Operators change the plastic mixer on our adhesive robot often. What we need is a single part that holds the mixer on and keeps its long tube from whipping when the robot turns.

Measured down from the valve's underside: a 7/8-14 UNF outside thread from 5 to 18 mm; the mixer's bell, 20 mm across, from 19 to 29 mm; a shoulder that narrows to 17 mm at 32 mm; then a plain 17 mm tube to the tip at 299 mm. The bell must be pressed up against the valve's nose. Leave the last 100 mm of the tube bare, because it works close to the workpiece, and stay slim above that.

Adhesive pressure pushes the mixer down with up to 820 N. Dried adhesive makes the thread stiff, so a spanner must fit. It hangs on a robot's wrist, so weight matters. 400 a year.

Nut and guide tube are one piece, turned from 6061-T6 and anodised, so there is only one thing to unscrew and it stays light.

The head is 31 mm across and 34 mm long, with a 16 mm deep thread. It begins 8 mm below the valve and engages 10 mm of the outlet's thread. Inside, a cone with the same slope as the bell's shoulder presses on it, so the 820 N spread over a ring and do not bear on an edge. The cone lies within the thick head, so the thin tube carries none of that load.

Two flats, 28 mm across and 22 mm long, take a spanner and still leave 2.9 mm of wall over the thread.

Below the head the tube is 23 mm outside and 17.5 mm inside, which lets the mixer move only 0.25 mm to each side. At 181 mm overall it ends 110 mm above the mixer's tip.

CAD program (CadQuery, mm):

```python
"""Shroud. Z points up from the head's upper face, which lies 8 mm below the valve's underside."""

import cadquery as cq

OUTLET_D = 22.225
OUTLET_PITCH = 1.814
OUTLET_LONG = 27
NUT_D, NUT_LONG, NUT_GAP, NUT_FLATS, SHROUD_D, SHROUD_LONG = 31, 34, 8, (28, 22), 23, 181
MIXER_D = 17
MIXER_BELL = (20, 10)
MIXER_ON = 8

BELL_SEAT = OUTLET_LONG - MIXER_ON - NUT_GAP + MIXER_BELL[1]
SHROUD_BORE = MIXER_D + 0.5
SHROUD_THREAD = 16
SHROUD_CORE = round(OUTLET_D - OUTLET_PITCH, 1)

# The corners (diameter, z) of the turned section
SHROUD = [
    (OUTLET_D, 0),
    (NUT_D, 0),
    (NUT_D, 4 - NUT_LONG),
    (SHROUD_D, -NUT_LONG),
    (SHROUD_D, -SHROUD_LONG),
    (SHROUD_BORE, -SHROUD_LONG),
    (SHROUD_BORE, SHROUD_BORE - MIXER_BELL[0] - BELL_SEAT),
    (SHROUD_CORE, SHROUD_CORE - MIXER_BELL[0] - BELL_SEAT),
    (SHROUD_CORE, -SHROUD_THREAD),
    (OUTLET_D, -SHROUD_THREAD),
]

piece = (
    cq.Workplane("XZ")
    .polyline([(d / 2, z) for d, z in SHROUD])
    .close()
    .revolve(360, (0, 0, 0), (0, 1, 0))
)
piece = piece.faces(">Z").edges(cq.selectors.RadiusNthSelector(-1)).chamfer(1.5)
piece = piece.faces("<Z").edges(cq.selectors.RadiusNthSelector(-1)).chamfer(0.8)

# Spanner flats
flat_deep = NUT_D - NUT_FLATS[0] / 2
flats = (
    cq.Workplane("XY", origin=(0, 0, -NUT_FLATS[1]))
    .pushPoints([(0, side * (NUT_FLATS[0] / 2 + flat_deep / 2)) for side in (1, -1)])
    .rect(20, flat_deep)
    .extrude(NUT_FLATS[1] + 1)
)

result = piece.cut(flats)
```
